On a pupil-built toy car, something must stop each 2 mm steel axle from sliding out sideways through its sheet-metal brackets. Take the bracket's outer face as datum, measuring outward along the axle.

- The bracket's hole is up to 2.2 mm wide. Its face is flat to 2.5 mm above the axle's axis, and the deck's underside is 3.5 mm above the axis.
- The end of the wheel's hub, about 5 mm across, stands 3.35 mm out when the axle is centred. At one corner the flat face of a gear stands there instead, with the hub behind it. The axle should keep 0.35 mm of float to each side.
- A pupil pushes the part on by hand. The wheel then pushes it along to its final place.
- A knock on the wheel presses it against the bracket with 15 N, with the hub behind it.
- It rubs on plated steel, dry.
- 800,000 are needed a year.

The gap less the float gives a length of 3 mm. A diameter of 5 mm uses the whole flat of the bracket and stays clear of its bend.

HDPE slides on plated steel without grease and is soft enough to push on by thumb. Moulding gives the bore its shape directly: six ribs 1.9 mm across in a 2.05 mm bore. Only the ribs crush on the 2 mm axle, so scatter in the bore changes the push force a little and doesn't split the ring. A lead-in at both ends lets it start either way round.

I expect it to slide at about 15 N, still to be tested. Alone that would be no margin against the knock, but the hub backs it, so the grip only has to keep it in place in handling. The outside has 1° draft and a 0.2 mm round at the narrow end.

The part in build123d (millimetres):

```python
"""Collar. The wide end lies on z = 0 and faces the bracket, 0.35 mm out from its face when the axle is centred; z points outward."""

from math import pi, sin
from build123d import *

DRAFT = 1
PUSH_BORE_D, PUSH_GRIP_D = 2.05, 1.9  # the bore clears the shaft, and its crush ribs grip it
CRUSH_RIBS, CRUSH_SHARE = 6, 0.25  # they take so little of the bore's round that a hand can push the piece on
BORE_LEAD = 0.3
COLLAR_D, COLLAR_L, COLLAR_EDGE_R = 5, 3, 0.2


def ribbed_section(bore_d, grip_d):
    """A push-on bore with a moulded straight knurl: its ribs crush, and so take up the moulding's scatter without splitting the hub."""
    groove_w = grip_d * sin(pi * (1 - CRUSH_SHARE) / CRUSH_RIBS)
    with BuildSketch() as section:
        with PolarLocations(bore_d / 2, CRUSH_RIBS):
            Rectangle(bore_d / 2, groove_w)
        Circle(grip_d / 2)
        Circle(bore_d / 2, mode=Mode.INTERSECT)
    return section.sketch


def push_bore(bore_d, grip_d, length, lead):
    """A ribbed bore along z with a lead-in at both mouths."""
    section, r = ribbed_section(bore_d, grip_d), grip_d / 2
    with BuildPart() as bore:
        extrude(section, length, dir=(0, 0, 1))
        with BuildSketch(Plane.XZ):
            Polygon((0, 0), (r + lead, 0), (0, r + lead), align=None)
            Polygon((0, length), (0, length - r - lead), (r + lead, length), align=None)
        revolve(axis=Axis.Z)
    return bore.part


bore = push_bore(PUSH_BORE_D, PUSH_GRIP_D, COLLAR_L, BORE_LEAD)
with BuildPart() as collar:
    with BuildSketch():
        Circle(COLLAR_D / 2)
    extrude(amount=COLLAR_L, taper=DRAFT)
    fillet(collar.edges().sort_by(Axis.Z)[-1], COLLAR_EDGE_R)
    add(bore, mode=Mode.SUBTRACT)

result = collar.part
```
